Please design the iron core of the rotor for a four-pole, 50 Hz cage motor: 0.83 Nm at about 1380 rpm, both directions. Yearly need: 20,000.

- Stator: 55 mm bore, 55 mm long, 24 slots. The air gap should be 0.25 to 0.35 mm.
- Shaft: 20.04 mm ground seat, ending at a 21.6 mm collar level with the core's front end.
- Cage: 18 aluminium bars of 39 mm² each, joined by a ring at both ends. It is die cast through the core, which stands in the die, so molten metal under pressure must not escape at the outside. The bars should not lock onto the stator's slots at starting.

The outside can be ground after casting. The core runs inside a closed motor, with no oil.

The field in the iron alternates, so a solid core would heat up with eddy currents. The core is stacked from 0.5 mm sheets of M400-50A, stamped and interlocked: 110 of them make the 55 mm that faces the stator.

Each sheet has 18 closed slots. Closed slots keep the molten aluminium in. The bridge outside them is stamped about 0.8 mm thick, and grinding after casting takes it to 0.4 mm, since a thick bridge would let magnetic flux leak past the bars. The slots are pear-shaped, so the teeth between them keep an even 3.7 mm and the flux isn't pinched at one depth.

The stack is twisted by 15° from end to end. That is one pitch of the stator's 24 slots, so no bar ever lines up with a single slot along its whole length.

Outside and bore are ground in one holding, to 54.4 mm for a 0.3 mm air gap and to 20 mm for a shrink fit of 0.04 mm.

The part in build123d (millimetres):

```python
"""Rotor stack."""

from math import pi, sin
from build123d import *

STACK = 55
STATOR_BORE = 55
AIR_GAP = 0.3
SLOTS = 24
BARS = 18
BAR_R = (15.5, 24.4)
ROTOR_TOOTH = 3.7
ROTOR_BORE, SKEW = 20, 360 / SLOTS


def pear(count, tooth, centres):
    """A slot with round ends between parallel teeth."""
    flank = 90 + 180 / count
    with BuildSketch() as slot:
        with BuildLine():
            foot, head = (CenterArc((r, 0), r * sin(pi / count) - tooth / 2, flank, arc) for r, arc in zip(centres, (360 - 2 * flank, -2 * flank)))
            Line(foot @ 0, head @ 0)
            Line(foot @ 1, head @ 1)
        make_face()
    return slot.sketch


def rotor_bars():
    """Skewed by one stator slot."""
    bar = Solid.extrude_linear_with_rotation(pear(BARS, ROTOR_TOOTH, BAR_R).face(), (0, 0, 0), (0, 0, STACK), SKEW)
    return [Pos(0, 0, -STACK / 2) * Rot(0, 0, 360 * k / BARS) * bar for k in range(BARS)]


stock = 0

with BuildPart() as rotor:
    Cylinder(STATOR_BORE / 2 - AIR_GAP + stock, STACK)
    Hole(ROTOR_BORE / 2 - stock / 4)
    add(rotor_bars(), mode=Mode.SUBTRACT)

result = rotor.part
```
